- Rear half of a handheld drive unit; 1,000 a year; wiped with disinfectant, dry inside.
- Frame: X right, Y up, Z forward; seam centre Z −13.
- Front shell's outline there (X,Y,radius): (22,79,7) (−40,79,7) (−40,19,10) (−16.5,−4,35) (−15.8,−44,60) (−27,−91,150) (−61.8,−167,5.8) (−49.7,−172.1,5.8) (−12,−102,400) (7.5,−35,100) (8,4,25) (22,19,10). A seal fills the 1.2 mm seam.
- Its 4.6 mm bosses end at Z −16, for 2.2 x 9.5 mm screws from behind: (14,71) (−32,71) (14,24.5) (−24,11.5) (−4,−31) (−21.5,−95.5) (−47.2,−148.7).
- Each screw bears on a 5 x 0.3 mm nylon washer; a silicone cap, 6.7 x 1.5 mm, shuts its well.
- The front shell's ribs from boss to boss reach Z −21 above Y −31, and Z −17 below it; within 4.4 mm of a boss's axis they stop at Z −14.7.
- Electronics reach Z −46.3 above Y 20.
- Cable relief, 6.6 x 2 mm neck along Z: (−7,−9,−46).
- M7 socket, top wall: X −2, Z −35.
- Contact block 16.5 x 4 mm: (−22.6,−71.3,−15.6), 15.5° from −Y toward −X.
- Ferrule, 5.5 mm neck: (−55.4,−169.9,−13), 22° from −Y toward −X.
- A removable blade's strap lies 0.45 mm off the neck's back; its 5.8 x 4.6 mm eye centres on (−4.5,−25.1).
- A 2 mm lead follows the neck at Z −17.

The shell closes a sealed unit and carries most of its connections. I mould it in PC-ABS with 2 mm walls, drafted by 1 degree. The back stands at Z −49, which leaves 0.7 mm behind the electronics.

Seven 7.8 mm towers take the front shell's bosses in recesses 1 mm deep. The bosses bottom there, so the screws set the 1.2 mm seam and cannot crush the seal. Only the first recess centres its boss, and the last is a slot aimed at the first; the others have 0.8 mm of play, so seven positions do not fight each other. Thin ribs tie six of the towers to the walls. The screw wells widen to 6.4 mm at the back for caps.

On the neck's back a barb rises 1.2 mm, of which 0.75 mm catches the strap's eye. It is square toward the head and ramped toward the tip, so the blade slides on and stays. Two notched ribs grip the lead below the seam. A slide in the mould forms the socket's hole; the notch for the contact block is open at the rim and needs none.

The model, in build123d:

```python
"""Rear shell."""

import math
from functools import cache
from build123d import *

DRAFT, BOSS_DRAFT, RIB_DRAFT = 1.5, 0.6, 0.6
LEFT, RIGHT = -40, 22  # sides of the shell's head
SPINE = [(17, 0), (121, -33), (86, 21.5), (39, 45.5), (54, 19)]  # length and turn of each stretch of the curve that neck and blade follow
TAP_D = 2.2
TAP_BOSS = 4.6
SLIP_PLAY = 0.2  # between mouldings that locate each other
BASE_WALL = 2
BASE_DRAFT = 1
BACK_EDGE_R = 5
SEAM_Z = -13
BACK_Z = -49
HEAD_TOP = 79
BASE_PLAN = [(RIGHT, HEAD_TOP, 7), (LEFT, HEAD_TOP, 7), (LEFT, 19, 10), (-16.5, -4, 35), (-15.8, -44, 60), (-27, -91, 150),
             (-61.8, -167, 5.8), (-49.7, -172.1, 5.8), (-12, -102, 400), (7.5, -35, 100), (8, 4, 25), (RIGHT, 19, 10)]
BASE_BACK = [(90, BACK_Z), (3, BACK_Z, 12), (-16, -35, 30), (-60, -29, 200), (-190, -19.5)]  # Y and Z of the back
SEAM_GAP = 1.2
REAR_RIM = SEAM_Z - SEAM_GAP / 2
TOWERS = [(14, 71), (-32, 71), (14, 24.5), (-24, 11.5), (-4, -31), (-21.5, -95.5), (-47.2, -148.7)]  # the last two stand aside for the 2 mm lead
TOWER_D, TOWER_JOINT, TOWER_WEB, TOWER_PLAY, SPIGOT = 7.8, -16, 2.5, 0.8, 1
NECK_TIES = [(31, -22), (100, -18.5), (160, -18.5)]  # ribs across the neck at its three screws, and their height in the rear shell
TOWER_TIE_Z = -22  # ribs from the head's towers to its walls
WASHER_D = 5
WELL_SEAT = 6.4
WELL_CAP_T = 1.5
CABLE_AT = (-7, -9)
CABLE_BOSS_Z = -46
CABLE_BOSS_D = 12
CABLE_HOLE = 6
SOCKET_AT = (-2, -35)
SOCKET_D = 7
LATCH_X = -4.5
LATCH_Y = -23
LATCH_GAP = 0.45
BARB_W = 5
BARB_L = 4.2
BARB_CATCH = 0.75
LEAD_Z, LEAD_GUIDES, BATON_LEAD_D = -17, (66, 128), 2  # the 2 mm lead lies under the seam, clear of the seal
LEAD_ROWS = [(31, 3.6), (50, 2), (66, 0.5), (82, -0.2), (100, -0.35), (113, 0), (128, 0.8), (143, 2), (159.5, 2.6)]  # its way along the neck
FERRULE_T = 182
FERRULE_N = -1.3
FERRULE_NECK = 5.5
PANEL_T = 74
NECK_N = -14.8
CONTACT_AT, CONTACT_Z, CONTACT_PITCH, CONTACTS = 2, REAR_RIM - 2, 2.54, 6


def slope(degrees):
    return math.tan(math.radians(degrees))


def outline(corners, inset=0.0, plane=Plane.XY):
    """A closed line through corners (x, y, radius), moved inward by inset."""
    points = [Vector(c[0], c[1]) for c in corners]
    before, after = points[-1:] + points[:-1], points[1:] + points[:1]
    hand = math.copysign(1, sum(a.cross(b).Z for a, b in zip(points, after)))
    arcs = []
    for last, here, following, corner in zip(before, points, after, corners):
        come, go = (here - last).normalized(), (following - here).normalized()
        turn = math.atan2(come.cross(go).Z, come.dot(go))
        left = Vector(0, 0, 1).cross((come + go).normalized())
        tip = here + left * (hand * inset / math.cos(turn / 2))
        r = max(corner[2] - inset * hand * math.copysign(1, turn), 0.1) if len(corner) > 2 else 0
        reach, rise = r * abs(math.tan(turn / 2)), math.copysign(r / math.cos(turn / 2) - r, turn)
        arcs.append([plane.from_local_coords(p) for p in (tip - come * reach, tip + left * rise, tip + go * reach)])
    edges = []
    for arc, following in zip(arcs, arcs[1:] + arcs[:1]):
        if arc[0] != arc[2]:
            edges.append(Edge.make_three_point_arc(*arc))
        edges.append(Edge.make_line(arc[2], following[0]))
    return Wire(edges)


def drafted(corners, z0, z1, draft=DRAFT, inset=0.0):
    """A prism that has its outline at z0 and narrows toward z1."""
    return Solid.make_loft([outline(corners, inset, Plane.XY.offset(z0)), outline(corners, inset + abs(z1 - z0) * slope(draft), Plane.XY.offset(z1))], True)


def post(x, y, z0, z1, d, draft=BOSS_DRAFT):
    """A round boss or core pin that is d across at z0 and narrows toward z1."""
    foot, h = Plane((x, y, z0), x_dir=(1, 0, 0), z_dir=(0, 0, z1 - z0)), abs(z1 - z0)
    return Solid.make_cone(d / 2, d / 2 - h * slope(draft), h, foot) if draft else Solid.make_cylinder(d / 2, h, foot)


def rod(start, way, length, d):
    return Solid.make_cylinder(d / 2, length, Plane(start, z_dir=way))


def oblong(x, y, w, h, *r):
    return [(x + i * w / 2, y + j * h / 2, *r) for i, j in ((1, 1), (-1, 1), (-1, -1), (1, -1))]


def rim(faces):
    """The edges round a patch of faces."""
    edges = [e for face in faces for e in face.edges()]
    return [e for e in edges if sum(e.is_same(other) for other in edges) == 1]


def station(t):
    """The plane across the spine, t from Y = 0: its x points to the blade's front, its y along Z, its z toward the tip."""
    x = y = heading = 0.0
    for k, (length, turn) in enumerate(SPINE):
        run = t if k == len(SPINE) - 1 else min(t, length)
        bend = math.radians(turn) * run / length
        chord = run * (math.sin(bend / 2) / (bend / 2) if bend else 1)
        x, y = x + chord * math.sin(heading + bend / 2), y - chord * math.cos(heading + bend / 2)
        heading, t = heading + bend, t - run
    return Plane((x, y, 0), x_dir=(math.cos(heading), math.sin(heading), 0), z_dir=(math.sin(heading), -math.cos(heading), 0))


def beside(t, n, along=0.0, z=0.0):
    return station(t).from_local_coords((n, z, along))


def patch(t, n0, n1, a0, a1):
    """The corners in plan of a rectangle that lies square to the spine."""
    return [tuple(beside(t, n, a))[:2] for n, a in ((n0, a0), (n1, a0), (n1, a1), (n0, a1))]


def between(rows, t):
    """The row at t, on curves through the given rows that never overshoot them."""
    rates = [[(v - u) / (b[0] - a[0]) for u, v in zip(a, b)] for a, b in zip(rows, rows[1:])]
    slopes = [rates[0], *([2 * p * q / (p + q) if p * q > 0 else 0 for p, q in zip(a, b)] for a, b in zip(rates, rates[1:])), rates[-1]]
    k = min(max(sum(row[0] <= t for row in rows) - 1, 0), len(rows) - 2)
    h = rows[k + 1][0] - rows[k][0]
    s = (t - rows[k][0]) / h
    return [(1 + 2 * s) * (1 - s) ** 2 * a + s * (1 - s) ** 2 * h * p + s * s * (3 - 2 * s) * b + s * s * (s - 1) * h * q
            for a, b, p, q in zip(rows[k], rows[k + 1], slopes[k], slopes[k + 1])][1:]


CONTACT_L = CONTACTS * CONTACT_PITCH + 1.3
FERRULE = Plane(beside(FERRULE_T, FERRULE_N, 0, SEAM_Z), station(FERRULE_T).x_dir, station(FERRULE_T).z_dir)


@cache
def rear_body(wall=0.0):
    """The rear half of the base, or what lies so far under its skin."""
    back = Face(outline([*BASE_BACK, (BASE_BACK[-1][0], 10), (BASE_BACK[0][0], 10)], wall, Plane.YZ.offset(-100)))
    body = drafted(BASE_PLAN, SEAM_Z, BACK_Z - 5, BASE_DRAFT, wall) & Solid.extrude(back, (200, 0, 0))
    body = body.fillet(BACK_EDGE_R - wall, rim(f for f in body.faces() if f.normal_at().Z < -0.5))
    return body + post(*CABLE_AT, CABLE_BOSS_Z + wall, -25, CABLE_BOSS_D - 2 * wall, -2)


def back_z(y):
    """The base's back at y, away from its blends."""
    (y0, z0, *_), (y1, z1, *_) = next(pair for pair in zip(BASE_BACK, BASE_BACK[1:]) if y >= pair[1][0])
    return z0 + (z1 - z0) * (y - y0) / (y1 - y0)


def across(corners, x, width):
    """A section in Y and Z, drawn out about x."""
    return Solid.extrude(Face(outline(corners, 0, Plane.YZ.offset(x - width / 2))), (width, 0, 0))


def ferrule_seat():
    return rod(FERRULE.origin - FERRULE.z_dir * 3.5, FERRULE.z_dir, 6, FERRULE_NECK + 0.1)


def contact_notch(more=0.0):
    return drafted(patch(PANEL_T, NECK_N - 2, NECK_N + 3, CONTACT_AT - CONTACT_L / 2, CONTACT_AT + CONTACT_L / 2), CONTACT_Z - 2.05 - more, SEAM_Z + 1, -3, -0.05 - more)


def socket_hole():
    return rod((SOCKET_AT[0], HEAD_TOP - 4, SOCKET_AT[1]), (0, 1, 0), 40, SOCKET_D + 0.1)


CAP_SEATS = [(x, y, back_z(y) + WELL_CAP_T + 0.2) for x, y in TOWERS]


def screw_wells():
    return [post(x, y, TOWER_JOINT - TOWER_WEB, BACK_Z - 1, WASHER_D + SLIP_PLAY, -BOSS_DRAFT) + post(x, y, z, z - 4, WELL_SEAT, -BOSS_DRAFT) for x, y, z in CAP_SEATS]


def lead_guide(t):
    """A rib on the neck's wall, whose notch grips the 2 mm lead while the shells are closed."""
    n, half = between(LEAD_ROWS, t)[0], BATON_LEAD_D / 2
    rib = drafted(patch(t, n - 2.6, n + 5, -0.6, 0.6), REAR_RIM - 1, BACK_Z, -RIB_DRAFT) & rear_body(BASE_WALL / 2)
    notch = outline([(n - half - 0.1, REAR_RIM), (n - half + 0.05, LEAD_Z - half - 0.1, 0.8), (n + half - 0.05, LEAD_Z - half - 0.1, 0.8), (n + half + 0.1, REAR_RIM)], 0, station(t).offset(-2))
    return rib - Solid.extrude(Face(notch), station(t).z_dir * 4)


def tower_ties():
    """Ribs from the towers to the walls, under the leads and the front shell's ribs."""
    head = [Pos(x, y) * Rot(0, 0, turn) * drafted(oblong(8, 0, 16, 1), TOWER_TIE_Z, BACK_Z, -RIB_DRAFT) for (x, y), turn in zip(TOWERS, (45, 135, -10))]
    neck = [drafted(patch(t, -20, 10, -0.5, 0.5), z, BACK_Z, -RIB_DRAFT) for t, z in NECK_TIES]
    return [rib & rear_body(BASE_WALL / 2) for rib in (*head, *neck)]


with BuildPart() as shell:
    add(rear_body())
    split(bisect_by=Plane.XY.offset(REAR_RIM), keep=Keep.BOTTOM)
    add(rear_body(BASE_WALL), mode=Mode.SUBTRACT)
    # Screw towers; the first centres the front shell's boss, the last is slotted toward it, the others are free
    add([post(x, y, TOWER_JOINT + SPIGOT, BACK_Z - 1, TOWER_D, -BOSS_DRAFT) & rear_body(BASE_WALL / 2) for x, y in TOWERS])
    add(tower_ties())
    add(screw_wells(), mode=Mode.SUBTRACT)
    with BuildSketch(Plane.XY.offset(TOWER_JOINT)):
        with Locations(TOWERS[0]):
            Circle((TAP_BOSS + SLIP_PLAY) / 2)
        with Locations(*TOWERS[1:-1]):
            Circle((TAP_BOSS + TOWER_PLAY) / 2)
        with Locations(TOWERS[-1]):
            SlotOverall(TAP_BOSS + TOWER_PLAY, TAP_BOSS + SLIP_PLAY, rotation=math.degrees(math.atan2(TOWERS[0][1] - TOWERS[-1][1], TOWERS[0][0] - TOWERS[-1][0])))
    extrude(amount=2 * SPIGOT, taper=-3, mode=Mode.SUBTRACT)
    add([post(x, y, SEAM_Z, TOWER_JOINT - TOWER_WEB - 1, TAP_D + TOWER_PLAY, 0) for x, y in TOWERS], mode=Mode.SUBTRACT)
    add([lead_guide(t) for t in LEAD_GUIDES])
    # The barb for the blade's strap: square toward the head, a ramp toward the tip
    foot, crest = LATCH_Y - BARB_L, back_z(LATCH_Y) - LATCH_GAP - BARB_CATCH
    add(across([(LATCH_Y, back_z(LATCH_Y) + 0.8), (LATCH_Y, crest), (LATCH_Y - 0.6, crest + 0.1), (foot, back_z(foot) + 0.1), (foot, back_z(foot) + 0.8)], LATCH_X, BARB_W))
    add(post(*CABLE_AT, CABLE_BOSS_Z - 1, CABLE_BOSS_Z + 3, CABLE_HOLE, 0), mode=Mode.SUBTRACT)
    add([socket_hole(), contact_notch(), ferrule_seat()], mode=Mode.SUBTRACT)

result = shell.part
```
